Three solenoid cartridges on a marking robot share one supply of pigmented liquid at 3 bar, and each feeds its own nozzle with a 0.5 mm tip; 300 sets a year, splashed from the road. Datum: where the middle cartridge's axis meets its nozzle's axis, y rearward. Nozzles point down at x = 0 and ±26, cartridges forward at the same x. Cartridges screw in by M12 × 1 with an O-ring under the head, take liquid through side holes 12 deep in a 9 mm cage that starts 8 deep, and seal with an O-ring on a 7 mm nose ending 21.5 deep; they stand 35 out, and a wall is at y = -70. Nozzles, supply fitting and drain cock have M10 × 1 threads 8 long with O-rings. The part hangs under a flat beam 12.5 above the datum, by M4 screws at x = ±13, y = 2.

The liquid settles, so the block must rinse clean. One straight 6 mm gallery runs from the supply at one end through all three valve chambers to the drain at the other. Its 28 mm² narrows at each cartridge to 1 mm above and below the cage, over 8 mm of depth: 16 mm², still 27 times the three tips together, so each valve sees the same pressure.

I mill it from 6061 flat bar, 88 by 40 by 25. The front face at y = -30 leaves 5 between valves and wall. Each chamber is 11 in diameter and 16 deep, and the gallery crosses it 1 mm short of its floor. Behind it a reamed 7 mm bore with a 0.4 lead-in takes the nose without cutting its O-ring. A 3 mm hole leads on to the nozzle.

Every port is faced, drilled, chamfered and tapped in one set-up, so its O-ring seat is square to the thread. Hard anodising resists the pigment.

CAD program (CadQuery, mm):

```python
"""Manifold. Origin: where the middle valve's axis meets its nozzle's. One gallery runs from the inlet through the three valve chambers to the flush cock."""

import cadquery as cq

BOTH = (1, -1)
CLEAR = {3: 3.4, 4: 4.5, 5: 5.5, 6: 6.6, 8: 9}
BLOCK_LONG, BLOCK_Y, BLOCK_HIGH, NOZZLE_PITCH = 88, (-30, 10), 25, 26
NOZZLES = [k * NOZZLE_PITCH for k in (-1, 0, 1)]
VALVE_THREAD = 12
VALVE_BORE = 11
VALVE_DEEP = 16
NOSE_D = 7
NOSE_DEEP = 22
NOSE_LEAD = 0.4
LINK_D = 3
PORT_THREAD, PORT_BORE, PORT_DEEP, PORT_LONG, PORT_CHAMFER = 10, 9, 10.5, 8, 0.8  # each port is faced, and chamfered for its O-ring
GALLERY_D, GALLERY_Y, OUTLET_D = 6, -18, 4
BLOCK_SCREWS = [(s * NOZZLE_PITCH / 2, 2) for s in BOTH]
OUTLET_DEEP = BLOCK_HIGH / 2 + 2


def bore(steps):
    """A stepped bore to cut, from its (radius, depth) points; its mouth is at the origin and it runs along +y."""
    profile = [(0, 0), *steps, (0, steps[-1][1])]
    return cq.Workplane("XY").polyline(profile).close().revolve(360, (0, 0), (0, 1))


valve = bore([
    (VALVE_THREAD / 2 + PORT_CHAMFER, 0),
    (VALVE_THREAD / 2, PORT_CHAMFER),
    (VALVE_THREAD / 2, PORT_LONG + 1),
    (VALVE_BORE / 2, PORT_LONG + 1),
    (VALVE_BORE / 2, VALVE_DEEP),
    (NOSE_D / 2 + NOSE_LEAD, VALVE_DEEP),
    (NOSE_D / 2, VALVE_DEEP + NOSE_LEAD),
    (NOSE_D / 2, NOSE_DEEP),
    (NOSE_D / 2 - 0.1, NOSE_DEEP),
    (NOSE_D / 2 - 0.1, NOSE_DEEP + 0.6),
    (LINK_D / 2, NOSE_DEEP + 0.6),
    (LINK_D / 2, -BLOCK_Y[0]),
])
port = bore([
    (PORT_THREAD / 2 + PORT_CHAMFER, 0),
    (PORT_THREAD / 2, PORT_CHAMFER),
    (PORT_THREAD / 2, PORT_LONG + 1),
    (PORT_BORE / 2, PORT_LONG + 1),
    (PORT_BORE / 2, PORT_DEEP),
])
outlet = port.rotate((0, 0, 0), (1, 0, 0), 90)

block = cq.Workplane("XY", origin=(0, BLOCK_Y[0], 0)).box(
    BLOCK_LONG, BLOCK_Y[1] - BLOCK_Y[0], BLOCK_HIGH, centered=(True, False, True)
)
for x in NOZZLES:
    block = block.cut(valve.translate((x, BLOCK_Y[0], 0)))
    block = block.cut(outlet.translate((x, 0, -BLOCK_HIGH / 2)))
for s in BOTH:
    end = port.rotate((0, 0, 0), (0, 0, 1), s * 90)
    block = block.cut(end.translate((s * BLOCK_LONG / 2, GALLERY_Y, 0)))

underside = cq.Workplane("XY", origin=(0, 0, -BLOCK_HIGH / 2))
outlets = underside.pushPoints([(x, 0) for x in NOZZLES]).circle(OUTLET_D / 2).extrude(OUTLET_DEEP)
screws = underside.pushPoints(BLOCK_SCREWS).circle(CLEAR[4] / 2).extrude(BLOCK_HIGH)
gallery = (
    cq.Workplane("YZ", origin=(-BLOCK_LONG / 2, GALLERY_Y, 0))
    .circle(GALLERY_D / 2)
    .extrude(BLOCK_LONG)
)

result = block.cut(outlets).cut(gallery).cut(screws)
```
